In a two-axis camera mount, this piece joins the roll motor to the pitch motor. The datum is the point where both axes cross. The pitch motor's fixed face looks right, 22 mm to the right of it; the roll motor's turning face looks forward, 24 mm aft of it. Both motors are 22 mm in diameter and take two M2 screws 12 mm apart, one above the other, with a 4 mm cable bush on the axis. A fixed 2 mm screw runs fore and aft, 20 mm above the roll axis and 6 mm to its left. Roll must be free to ±45° and must stop against that screw before 90° either way, so that the cables can't wind up. Camera, cradle and pitch motor weigh about 70 g and may see 10 g. Sixty are needed each year.

Two faces at right angles, close to their axes, call for a simple bent angle. I cut it by laser from 2 mm 5052-H32 aluminium, which bends over an inner radius of one thickness without cracking, and anodise it. 60 a year needs no special tool.

Each leg ends in a round of 20 mm on its motor, with two 2.4 mm holes and a 4 mm hole for the bush, and tapers to 12 mm at the bend. At 10 g the load is 7 N on a 22 mm lever, 0.15 N m. Across the narrow 12 × 2 mm section that is 19 MPa, a tenth of the yield strength.

An ear on the roll leg points away from the bend and reaches 25 mm from the axis. It meets the fixed screw after about 65° of roll one way. The other way, the leg's own edge meets it at about 87°.

The model, in FreeCAD:

```python
"""Gimbal link.

The origin lies on the pitch axis, on the outer face of the pitch motor's leg, 24 mm to the right of the point where both axes cross.
X runs aft, Y up and Z to the left.
"""

import math
import FreeCAD as App
import Part
from FreeCAD import Vector

GIMBAL_MOTOR_L = 12
GIMBAL_BOLT = 6
GIMBAL_BORE = 4
GIMBAL_LEG = 20
LINK_WAIST = 12
CRADLE_T, CRADLE_Y = 1.5, 8.5
LINK_T, LINK_X = 2, 22
LINK_Y = CRADLE_Y + CRADLE_T + GIMBAL_MOTOR_L
EAR, LINK_EARS = (4, 23, 2), [180]  # root radius, length, tip radius


def teardrop(wide, length, narrow):
    """Two radii, length apart along x, and their tangents."""
    lean = (wide - narrow) / length
    rise = math.sqrt(1 - lean * lean)
    a, b = Vector(wide * lean, -wide * rise, 0), Vector(length + narrow * lean, -narrow * rise, 0)
    c, d = Vector(b.x, -b.y, 0), Vector(a.x, -a.y, 0)
    return Part.Face(Part.Wire([
        Part.LineSegment(a, b).toShape(),
        Part.Arc(b, Vector(length + narrow, 0, 0), c).toShape(),
        Part.LineSegment(c, d).toShape(),
        Part.Arc(d, Vector(-wide, 0, 0), a).toShape(),
    ]))


def motor_holes(thickness):
    bolts = [Part.makeCylinder(2.4 / 2, thickness, Vector(0, k, 0)) for k in (-GIMBAL_BOLT, GIMBAL_BOLT)]
    return [*bolts, Part.makeCylinder(GIMBAL_BORE / 2, thickness)]


def leg(length, waist=GIMBAL_LEG):
    """A strip along x from the round end at a motor's axis."""
    r = GIMBAL_LEG / 2
    end = Part.Arc(Vector(0, r, 0), Vector(-r, 0, 0), Vector(0, -r, 0)).toShape()
    sides = Part.makePolygon([Vector(0, -r, 0), Vector(length, -waist / 2, 0), Vector(length, waist / 2, 0), Vector(0, r, 0)])
    return Part.Face(Part.Wire([end, *sides.Edges]))


def eared(face, turns, thickness):
    """A leg with stop ears, which point away from its motor's axis."""
    up = Vector(0, 0, thickness)
    ears = [teardrop(*EAR).rotated(Vector(0, 0, 0), Vector(0, 0, 1), turn).extrude(up) for turn in turns]
    return face.extrude(up).fuse(ears).removeSplitter()


t, width = LINK_T, LINK_WAIST
first, second = LINK_X - t, LINK_Y - t

base = leg(first, width).extrude(Vector(0, 0, t)).cut(motor_holes(t))

flange = eared(leg(second, width), LINK_EARS, t).cut(motor_holes(t))
upright = App.Placement(
    Vector(first + 2 * t, 0, second + 2 * t),
    App.Rotation(Vector(0, 1, 0), 90) * App.Rotation(Vector(1, 0, 0), 180),
)
flange = flange.transformed(upright.toMatrix())

# the bend, a quarter ring between the two legs
y = width / 2
k = math.sqrt(0.5)
outer_start, outer_end = Vector(first, y, 0), Vector(first + 2 * t, y, 2 * t)
inner_start, inner_end = Vector(first + t, y, 2 * t), Vector(first, y, t)
bend = Part.Face(Part.Wire([
    Part.Arc(outer_start, Vector(first + 2 * t * k, y, 2 * t - 2 * t * k), outer_end).toShape(),
    Part.LineSegment(outer_end, inner_start).toShape(),
    Part.Arc(inner_start, Vector(first + t * k, y, 2 * t - t * k), inner_end).toShape(),
    Part.LineSegment(inner_end, outer_start).toShape(),
])).extrude(Vector(0, -width, 0))

result = base.multiFuse([bend, flange]).removeSplitter()
Part.show(result)
```
